- Job: carries one support point of a robot track and passes the load from the track's side beam to two levelling studs.
- Beam: a steel tube with a flat vertical outer side, to which the lug is welded. Take this side as the datum.
- Studs: two upright M20 studs, 43 mm out from the datum and 76 mm apart along the beam. A nut 30 mm across flats clamps from above and another from below.
- Load: 21 kN downward at worst, shared by both studs, when a carriage roller stands over the support.
- The studs must pass freely while the track is levelled.
- Indoors, foam dust.
- 480 a year.

The lug is a short cantilever. 21 kN at 43 mm gives 0.90 kNm at the weld. A plate 140 wide and 20 thick has a section modulus of 9,333 mm³, so the stress is 97 N/mm². At 12 mm thick it would be 269 N/mm², above the yield of S235.

Mild steel welds readily to the beam, and a flat profile with two holes needs only laser cutting.

The holes are Ø22, so the M20 studs pass with 2 mm of play. The plate is 75 mm deep, which leaves 21 mm of metal outside each hole, the same as at the ends. Both nuts therefore bear fully. The two outer corners are rounded to 6 mm. The inner edge stays straight and square for the weld.

CAD program (CadQuery, mm):

```python
"""Foot lug."""

import cadquery as cq

CLEAR = {3: 3.4, 4: 4.5, 5: 5.5, 6: 6.6, 8: 9, 10: 11, 12: 13.5, 16: 17.5, 20: 22, 24: 26}  # ISO 273 medium
BEAM_W = 120
BEAM_Y = 300
BEAM_OUT = BEAM_Y + BEAM_W / 2
LUG = (140, 75, 20)
STUD_X = 38
STUD_Y = 403

w, length, t = LUG
lug = (
    cq.Workplane("XY")
    .box(w, length, t, centered=(True, False, False))
    .edges("|Z and >Y")
    .fillet(6)
    .faces(">Z")
    .workplane(origin=(0, 0, t))
    .pushPoints([(-STUD_X, STUD_Y - BEAM_OUT), (STUD_X, STUD_Y - BEAM_OUT)])
    .hole(CLEAR[20])
)

result = lug
```
